In a palletizing robot's elbow, two taper roller bearings sit back to back on a ground shaft of 79.98 mm. Their inner rings must be kept apart by 176 mm, nominally, between the small ends, and that distance sets the preload: it should come to 0.02 mm once everything is tight. One M16 screw clamps inner ring, spacer and inner ring with about 105 kN. Beside the roller cages there is room for a ring of 89 mm at most. Housings and bearings vary by a few hundredths from robot to robot. 150 robots a year are built.

A tube in pure compression, turned from hollow S355 bar. I use all the room outside, 89 mm, because the wall decides how far it shortens. The bore is 80.4, loose enough to slide over the shaft.

That leaves 1,144 mm² of steel. Under 105 kN it carries 92 MPa, well below yield, and shortens by 105,000 × 176 / (1,144 × 210,000) = 0.08 mm. This is four times the wanted preload, so it has to be allowed for and not ignored.

No fixed length can suit every housing and pair of bearings. The ends are therefore ground flat and parallel at assembly, to the distance measured in that arm without play, plus the shortening and less the 0.02 mm of preload. A ring turned to 176 mm is too short for that: an arm that measures 176 needs 176 + 0.08 − 0.02 = 176.06 mm, and there is nothing left to grind. So I have it turned to 176.3 mm. That arm's ring then loses 0.12 mm at each end, and there is metal enough for the arms that measure a few hundredths more. Both ends have a 1 mm chamfer in the bore, so that the shaft enters without catching; outside the edges stay square to give the rings their full face.

The part in FreeCAD (millimetres):

```python
"""Elbow spacer."""

import FreeCAD as App
import Part
from FreeCAD import Vector

LEAD_IN = 1

# Taper roller bearing to ISO 355: 32016 X
BORE = 80
DEPTH = 42  # of the seat in the housing
ABUTMENT = 89  # DIN 5418: the largest ring at the cone's small end that clears the cage

UPPER_HUB = 130
GRINDING = 0.3  # the ring is turned so much longer than the nominal gap, for its shortening and for grinding both ends

C = LEAD_IN


def spacer(bore, abutment, length):
    """The ring between a pivot's two cones. Its ends are ground on the bench, to the pair as measured in its link, for 0.02 of preload
    once the screws have clamped cone, ring and cone solid. A dummy pin keeps the three in line until the pin pushes it out."""
    inside, outside = (bore + 0.4) / 2, abutment / 2
    ring = Part.makeCylinder(outside, length).cut(
        Part.makeCylinder(inside, length + 2, Vector(0, 0, -1)))
    bore_edges = [e for e in ring.Edges
                  if isinstance(e.Curve, Part.Circle) and abs(e.Curve.Radius - inside) < 1e-4]
    return ring.makeChamfer(C, bore_edges)


result = spacer(BORE, ABUTMENT, 2 * (UPPER_HUB - DEPTH) + GRINDING)
Part.show(result)
```
